- Purpose: earth the right front corner of a steel tray frame to the wall of the cage it slides into.
- Axes: x out from the frame's side face, y rearward, z from mid-height.
- The cage wall stands at x = 3.5, and at 2.9 in the worst case. Its edge passes over the spring from behind as the tray goes in, and back as it comes out.
- A plastic rail covers the frame from y = 1.7 rearward. Its 1.6 mm peg is at y = 4, z = 0. Around the peg it has a recess 0.1 deep and 3.5 wide, back to y = 6.15.
- Above z = 5.3 a prong of the rail reaches forward to y = −5.4.
- The frame's flat side begins at y = −0.5. Ahead, from y = −2.9, a plastic housing stands flush with it and offers a pocket between y = −12.5 and −11, from x = 0 to 1.85 and 10.8 high, where loose ends can hide.
- Indoor air; 200,000 a year.

Hard 301 strip, 0.1 mm thick, fits the rail's recess and can be stamped in a progressive die.

A tang 3.2 wide lies between frame and rail, with a 1.8 hole over the peg, so the rail holds the spring without a further fastener. Beside it, two fingers 3 wide run back from a common base, turn in a loop just ahead of the rail and come forward again. The loop adds working length where the room is short, and two fingers give two contacts.

The crown stands 4.1 from the frame, so the wall presses it in by 0.6, and by 1.2 in the worst case. As the tray goes in, the cage's edge meets the rear slope at 32° and rides up it. As it comes out, the wall already holds the crown down, and the edge slips off the same slope. The front slope, at 24°, leads the tips down to the housing. The tips end at y = −11.3, inside the housing's pocket, where nothing can catch them. Stress at 1.2 mm is the point to test.

CAD program (FreeCAD, mm):

```python
"""Side spring. Two grounding fingers run back from the base, turn in a loop and bow forward; a tang between them holds the base."""

import math

import FreeCAD as App
import Part
from FreeCAD import Vector

HEIGHT = 15
MID = HEIGHT / 2
FIXED_PEG = {-1: (3, 5), 1: (4, MID)}
PEG_HOLE_D = 1.8
FOIL = 0.1
SIDE_Y, SIDE_W, SIDE_FINGER, SIDE_BASE = -6.5, 9.8, 3, 2
TANG_W, TANG_END = 3.2, 6  # the tang lies between plate and runner, on the front peg
SIDE_LEGS = [(7.2, -74, 0.6), (0.2, -74, 0.6), (4.6, -56, 1), (8.2, 0, 0)]


def strip_sides(start, heading, thickness, legs):
    """Points on the left and right side of a bent strip, at each end of its flats and halfway round its bends."""
    (x, y, z), way = start, math.radians(heading)
    left, right = [], []

    def add_points():
        dx, dy = -math.sin(way) * thickness / 2, math.cos(way) * thickness / 2
        left.append(Vector(x + dx, y + dy, z))
        right.append(Vector(x - dx, y - dy, z))

    add_points()
    for flat, angle, radius in legs:
        x, y = x + flat * math.cos(way), y + flat * math.sin(way)
        add_points()
        if angle:
            r = math.copysign(radius + thickness / 2, angle)
            for _ in range(2):
                turned = way + math.radians(angle) / 2
                x += r * (math.sin(turned) - math.sin(way))
                y += r * (math.cos(way) - math.cos(turned))
                way = turned
                add_points()
    return left, right


def strip(start, heading, thickness, legs):
    """Section of a bent strip that ends in a flat."""
    left, right = strip_sides(start, heading, thickness, legs)
    right.reverse()
    edges = []
    for side, following in ((left, right), (right, left)):
        # flats and bends alternate
        for i in range(0, len(side) - 1, 3):
            edges.append(Part.LineSegment(side[i], side[i + 1]).toShape())
            if i + 3 < len(side):
                edges.append(Part.Arc(side[i + 1], side[i + 2], side[i + 3]).toShape())
        edges.append(Part.LineSegment(side[-1], following[0]).toShape())
    return Part.Face(Part.Wire(edges))


base = Part.makeBox(FOIL, SIDE_BASE, SIDE_W, Vector(0, SIDE_Y, -SIDE_W / 2))
tang = Part.makeBox(FOIL, TANG_END - SIDE_Y, TANG_W, Vector(0, SIDE_Y, -TANG_W / 2))
peg_hole = Part.makeCylinder(
    PEG_HOLE_D / 2, 3 * FOIL, Vector(-FOIL, FIXED_PEG[1][0], 0), Vector(1, 0, 0)
)
spring = base.fuse(tang).cut(peg_hole)

for side in (-1, 1):
    section = strip((FOIL / 2, SIDE_Y, side * SIDE_W / 2), 90, FOIL, SIDE_LEGS)
    finger = section.extrude(Vector(0, 0, -side * SIDE_FINGER))
    spring = spring.fuse(finger)

result = spring.removeSplitter()
Part.show(result)
```
